Inside a cooler's case, a plastic drip tray is bedded on soft tape. Small clamps on the case's side walls keep it from lifting when someone tugs its drain hose, with up to 20 N at one clamp. The tray's rim is 2 mm thick and its outer face stands 2.5 mm from the wall. A 4.8 mm tapping screw comes through the wall from outside, 14 mm above the rim. The cooling coil leaves 50 mm free above the rim. Condensate makes the place damp. Each row of cabinets has eight clamps, so 2,400 are needed a year.

A folded angle is all that this takes: one leg up the wall, one over the rim. I cut it by laser from 1.5 mm galvanised steel, which stands the damp without paint.

The upright leg is 28 high, with a 3.7 hole 14 mm above the corner. The tapping screw cuts its own thread there, so nobody has to hold a nut inside the case. The other leg reaches 22 mm inwards, well past the rim, which ends 4.5 mm from the wall. The clamp is 30 wide.

The load is small. At 20 N and a lever of about 3 mm, the fold sees 60 N mm / 11 mm³ = 5 MPa.

CAD program (CadQuery, mm):

```python
"""Tray clamp, drawn lying on its back: Y points up the wall, Z inwards over the rim."""

import cadquery as cq

SKIN = 1.5
PILOT = 3.7
ANGLE_LEG = 22
ANGLE_FOOT = 28
TRAY_CLAMP_HOLE = 14

width = 30
t = SKIN
hole = PILOT
at = TRAY_CLAMP_HOLE

lug = (
    cq.Workplane("YZ")
    .polyline([(0, ANGLE_LEG), (0, 0), (ANGLE_FOOT, 0), (ANGLE_FOOT, t), (t, t), (t, ANGLE_LEG)])
    .close()
    .extrude(width / 2, both=True)
    .edges(cq.selectors.NearestToPointSelector((0, 0, 0)))
    .fillet(2 * t)
    .edges(cq.selectors.NearestToPointSelector((0, t, t)))
    .fillet(t)
    .faces("<Z")
    .workplane(origin=(0, at, 0))
    .hole(hole)
)

result = lug
```
